On each side of a small transport robot a rocker carries a driven wheel and a castor, and swings 2.5° each way on a level 20 mm pin. This part holds the pin's two bushes above the base plate. Two per robot, 1,000 a year.

Take the pin's axis as y = 0, the base plate's top as z = 0 and the middle of the part as x = 0 along the pin. The axis is at z = 21. The bushes are pressed in from both ends: 23 mm outside, 15 mm long under a flange of 30 x 1.5 mm. The base has M6 threads at x ±20, y = -20, and 6 mm dowels standing 10 mm high at x ±20, y = -40.

Room: 70 mm along the pin with the flanges, y from -60 to 18 (a castor swings past behind), and 55 mm high.

The pin lifts with 300 N and tilts the part sideways with 20 N m; floor edges double both.

Both bushes must stay in line under a tilting moment, so one solid block with one through bore holds them. It is milled from 6061-T6, and the 23 mm bore has a lead-in of 1.5 mm at 45° at each end. For pressing alone 0.5 mm would do, but under the flange a rolled bush has a bend radius of about 1 mm, which would then ride on the bore's edge and hold the flange at least 0.13 mm off the block, and the pin has only 0.1 mm of end play at each flange. The larger lead-in clears the bend and leaves the flange a ring from 26 to 30 mm to seat on.

The block is 64 mm wide, or 67 over the flanges. The bushes' middles are then 49 mm apart, and 20 N m puts 20/0.049 = 410 N on each. A narrower block would raise that.

It ends 16 mm behind the axis and 16 above it: enough to back the 30 mm flanges but for their rearmost 1 mm, where the block's upright edges are rounded by 2 mm, and 2 mm short of the castor's limit. Forward it runs 50 mm, to take in screws and dowels.

The pin pulls upward, so the screws work in tension. Levered about the front edge, 600 N becomes 600 x 50/30 = 1,000 N on two M6. The doubled tilt adds at most 40/0.052 = 770 N to one of them, still well within its preload. The dowel holes are 6.02 mm and 11 deep, a slip fit that sets the pin square.

CAD program (FreeCAD, mm):

```python
"""Pedestal."""

import FreeCAD as App
import Part
from FreeCAD import Vector

CLEAR = {3: 3.4, 4: 4.5, 5: 5.5, 6: 6.6}  # clearance holes
DOWEL = (6, 20)
DOWEL_SLIP = 6.02
BASE_Z = 18
BASE_T = 16
BASE_TOP = BASE_Z + BASE_T
PIVOT_Z = 55
BUSH_D = 23
BUSH_LEAD_IN = 1.5  # clears the bend radius of about 1 under the bush's flange
PEDESTAL = (64, 66, 37)
PEDESTAL_BACK = 16
PEDESTAL_SCREWS, PEDESTAL_DOWELS = [[(x, y) for x in (20, -20)] for y in (-20, -40)]  # from its middle and the pivot


def lead_in(d, size, mouth, inward):
    """The cone that widens a bore at its mouth."""
    return Part.makeCone(d / 2 + size, d / 2, size, mouth, inward)


wide, deep, high = PEDESTAL

# Seen from above, with the pivot on y = 0.
pedestal = Part.makeBox(wide, deep, high, Vector(-wide / 2, PEDESTAL_BACK - deep, 0))
pedestal = pedestal.makeFillet(2, [e for e in pedestal.Edges if e.BoundBox.ZLength > high / 2])

pivot = PIVOT_Z - BASE_TOP
cuts = [Part.makeCylinder(BUSH_D / 2, wide, Vector(-wide / 2, 0, pivot), Vector(1, 0, 0))]
for side in (1, -1):
    cuts.append(lead_in(BUSH_D, BUSH_LEAD_IN, Vector(side * wide / 2, 0, pivot), Vector(-side, 0, 0)))
for x, y in PEDESTAL_SCREWS:
    cuts.append(Part.makeCylinder(CLEAR[6] / 2, high + 2, Vector(x, y, -1)))
for x, y in PEDESTAL_DOWELS:
    cuts.append(Part.makeCylinder(DOWEL_SLIP / 2, DOWEL[1] / 2 + 1, Vector(x, y, 0)))
    cuts.append(lead_in(DOWEL_SLIP, 0.4, Vector(x, y, 0), Vector(0, 0, 1)))

for tool in cuts:
    pedestal = pedestal.cut(tool)

result = pedestal.removeSplitter()
Part.show(result)
```
